This frame ties a balance's weighing cell to its feet and locates the works. Datum: pan centre, frame's underside; y rearward, mm.

- Cell, 104 wide, at z = 6: M4 screws (±44, -75.9), (±44, -111.9); 3 mm dowels (±46, -93.9). Its 77 mm magnet, with screws, hangs to z = -2 at (0, -93.9).
- M8 feet: (±90.5, -155), (±90.5, 96). Fixed rest: (0, 96).
- Shells clamp between z = 0 and 25, by M4 screws: (±90, -112), (±90, 12).
- M4 overload screws, z = 39: (±78.5, ±78.5), 200 N each.
- M3 threads: leaf springs, z = 45.2, (±69, 28); weight guards, z = 46.5, (±88.8, 46 and 60); board, z = 8, (±65, 71) and z = 7, (±64, 102); bracket, z = 4, (±18, 42).
- Hook access: 16 mm at (0, 27).
- Load 120 N, up to 40 off centre; no creep.
- Room: 200 wide, y = -168 to 108.5; rear corners rounded to 38.5 about (±75, 70).
- 4,000 a year.

A cell that tilts as its frame creeps would spoil the reading, so the frame is metal. Thirty fixing points at different heights suit die casting in A380 at 4,000 a year. The four cell pads are then milled in one set-up, so that they are level with each other, and the holes are drilled and tapped.

- **Plate and ribs:** the plate is 4 mm thick. Two ribs, 15 mm high, run at x = ±57, just outside the cell. With 120 N placed 40 mm behind centre, the rest takes 120 x 195 / 251 = 93 N. Beside the magnet's opening that gives 93 N x 172 mm / 570 mm³ = 28 MPa.
- **Feet:** bosses rise to z = 16, which gives the M8 threads two diameters of length.
- **Shell pillars:** they are hollow and reach from one shell to the other, so the screws' clamping force runs through metal.
- **Tall posts:** they are drafted and flare at the root. Each pair for a weight guard is joined by a rib.

CAD program (CadQuery, mm):

```python
"""Chassis. Here z runs from the bench, 13 below the frame's underside; x and y are the brief's."""

import math
import cadquery as cq

M4_CLEAR = 4.5
M4_CLOSE = 4.3
PRESS = 0.02
DOWEL_D = 3
CAST_DRAFT = 2


def both(x, y):
    return [(-x, y), (x, y)]


POST_AT = 78.5
POSTS = both(POST_AT, -POST_AT) + both(POST_AT, POST_AT)
REAR = 115
REAR_R, REAR_FLAT = 45, 150
PILLARS = both(90, -112) + both(90, 12)
PILLAR_TOP = 38
PORT_D = 16  # for weighing below the balance
FOOT_THREAD = 8
FEET = both(90.5, -155) + both(90.5, 96)
CELL_Y = 5
CELL_Z = 19
HINGE_D = 4
WEB = 0.3
SHORT_ARM, RATIO = HINGE_D + WEB, 23
COIL_Y = RATIO * SHORT_ARM
RECEIVER = -29
RECEIVER_BACK = -15
TAIL_HALF = 52
LOAD_Y = (RECEIVER + RECEIVER_BACK) / 2
CELL_SCREWS, CELL_DOWELS = both(44, COIL_Y - 18) + both(44, COIL_Y + 18), both(46, COIL_Y)
THREAD_DEPTH = 7
POT_FLANGE = 77
WEIGHT_Y = 53
WEIGHT_Z = 42
WEIGHT_D = 34
WEIGHT_L = 168
BRACKET_SCREWS = both(18, 42)
LEAF_POSTS = both(69, 28)
LEAF_PRESS = 0.8
LEAF_Z = WEIGHT_Z + WEIGHT_D / 2 - LEAF_PRESS
KEEPER_X = WEIGHT_L / 2 + 4.8
KEEPER_PITCH = 14
KEEPER_Z = WEIGHT_Z + WEIGHT_D / 2 + 0.5
KEEPER_POSTS = [(x, y + s * KEEPER_PITCH / 2) for x, y in both(KEEPER_X, WEIGHT_Y) for s in (-1, 1)]
CHASSIS_Z, CHASSIS_T, CHASSIS_HALF, CHASSIS_FRONT, CHASSIS_INSET = 13, 4, 99, -165, 7
CHASSIS_TOP = CHASSIS_Z + CHASSIS_T
RIB_X, RIB_TOP, RIM_TOP, FOOT_BOSS_TOP = TAIL_HALF + 5, 32, 20, 29
REST_TOP = 52
HOOK_Y, MAGNET_Y = CELL_Y - LOAD_Y, CELL_Y - COIL_Y
BOARD_Z = 21
BOARD_SCREWS = both(65, 71) + both(64, 102)
PLATE_T = 1


def stroke(a, b, width, z):
    """What a round tool of this width covers on its way from a to b."""
    angle = math.degrees(math.atan2(b[1] - a[1], b[0] - a[0]))
    middle = ((a[0] + b[0]) / 2, (a[1] + b[1]) / 2, z)
    return cq.Workplane("XY", origin=middle).slot2D(math.dist(a, b) + width, width, angle)


def peg(places, d, root, tip, draft):
    """Drafted bosses or core pins between two heights, d across at their tips."""
    radii = (d / 2 + abs(tip - root) * math.tan(math.radians(draft)), d / 2)
    cone = cq.Solid.makeCone(*(radii if tip > root else radii[::-1]), abs(tip - root))
    return cq.Workplane("XY", origin=(0, 0, min(root, tip))).pushPoints(places).eachpoint(lambda loc: cone.moved(loc))


def rod(places, d, z0, z1):
    return cq.Workplane("XY", origin=(0, 0, z0)).pushPoints(places).circle(d / 2).extrude(z1 - z0)


def roots(part, z):
    """The edges along which ribs and bosses rise from a plate's top."""

    def rises(face):
        box = face.BoundingBox()
        return abs(box.zmin - z) < 1e-3 < box.zlen

    return part.faces().filter(rises).edges().filter(lambda e: abs(e.Center().z - z) < 1e-3)


def under_cell(places):
    """Places (x, y) of the cell, in the product."""
    return [(x, CELL_Y - y) for x, y in places]


def plan():
    """The plate seen from above, with its rounded back."""
    r, flat, corner = REAR_R - CHASSIS_INSET, REAR_FLAT / 2, 8
    back, centre_y = REAR - CHASSIS_INSET, REAR - REAR_R
    start = math.acos((CHASSIS_HALF - flat) / r)
    middle = (start + math.pi / 2) / 2
    shoulder = centre_y + r * math.sin(start)
    mid_x, mid_y = flat + r * math.cos(middle), centre_y + r * math.sin(middle)
    return (
        cq.Workplane("XY", origin=(0, 0, CHASSIS_Z))
        .moveTo(-CHASSIS_HALF + corner, CHASSIS_FRONT)
        .lineTo(CHASSIS_HALF - corner, CHASSIS_FRONT)
        .tangentArcPoint((corner, corner))
        .lineTo(CHASSIS_HALF, shoulder)
        .threePointArc((mid_x, mid_y), (flat, back))
        .lineTo(-flat, back)
        .threePointArc((-mid_x, mid_y), (-CHASSIS_HALF, shoulder))
        .lineTo(-CHASSIS_HALF, CHASSIS_FRONT + corner)
        .tangentArcPoint((corner, -corner))
        .close()
    )


def chassis_holes():
    """The machined holes: diameter, places, floor and mouth."""
    return {"cell": (M4_CLOSE, under_cell(CELL_SCREWS), CHASSIS_Z, CELL_Z), "dowel": (DOWEL_D - PRESS, under_cell(CELL_DOWELS), CHASSIS_Z, CELL_Z - 1),
            "foot": (FOOT_THREAD, FEET, CHASSIS_Z, FOOT_BOSS_TOP), "overload": (4, POSTS, REST_TOP - 12, REST_TOP),
            "leaf": (3, LEAF_POSTS, LEAF_Z - THREAD_DEPTH, LEAF_Z), "keeper": (3, KEEPER_POSTS, KEEPER_Z - 9, KEEPER_Z),
            "board": (3, BOARD_SCREWS, CHASSIS_Z, BOARD_Z), "bracket": (3, BRACKET_SCREWS, CHASSIS_Z, CHASSIS_TOP)}


def chassis_casting():
    side, front = PILLARS[1][0], CHASSIS_FRONT + 3
    ribs = [((s * RIB_X, front), (s * RIB_X, LEAF_POSTS[0][1] + 3), RIB_TOP) for s in (-1, 1)]
    ribs += [((s * side, FEET[0][1]), (s * side, FEET[2][1] - 2), RIM_TOP) for s in (-1, 1)]
    ribs += [((s * (RIB_X + 1), y), (s * (side - 1), y), RIM_TOP) for s in (-1, 1) for y in (PILLARS[0][1], -42, LEAF_POSTS[0][1])]
    ribs += [(*FEET[:2], RIM_TOP), (*KEEPER_POSTS[:2], REST_TOP), (*KEEPER_POSTS[2:], REST_TOP)]
    chassis = (
        plan()
        .extrude(CHASSIS_T, taper=CAST_DRAFT)
        .cut(peg([(0, MAGNET_Y)], POT_FLANGE + 5, CHASSIS_TOP, CHASSIS_Z, CAST_DRAFT))
        .cut(peg([(0, HOOK_Y)], PORT_D, CHASSIS_TOP, CHASSIS_Z, CAST_DRAFT))
    )
    for a, b, top in ribs:
        chassis = chassis.union(stroke(a, b, 3.6, CHASSIS_TOP).extrude(top - CHASSIS_TOP, taper=CAST_DRAFT))
    chassis = roots(chassis, CHASSIS_TOP).fillet(0.8)
    for d, places, top in ((12.6, FEET, FOOT_BOSS_TOP), (10, PILLARS, PILLAR_TOP), (9, under_cell(CELL_SCREWS), CELL_Z),
                           (7, under_cell(CELL_DOWELS), CELL_Z - 1), (8, POSTS, REST_TOP), (6.5, LEAF_POSTS, LEAF_Z), (7, KEEPER_POSTS, KEEPER_Z),
                           (7, BOARD_SCREWS[:2], BOARD_Z), (7, BOARD_SCREWS[2:], BOARD_Z - PLATE_T)):
        chassis = chassis.union(peg(places, d, CHASSIS_TOP, top, 1.2))
        chassis = chassis.union(peg(places, d + (top - CHASSIS_TOP) / 25 - 0.2, CHASSIS_TOP, CHASSIS_TOP + 0.9, 45))  # its flared foot
    # The pillars are cored from below: their holes are narrowest at the top, where the upper shell's threaded inserts bear
    return chassis.cut(peg(PILLARS, M4_CLEAR, CHASSIS_Z, PILLAR_TOP, 1.5))


chassis = chassis_casting()
for d, places, floor, mouth in chassis_holes().values():
    chassis = chassis.cut(rod(places, d, floor, mouth))

result = chassis
```
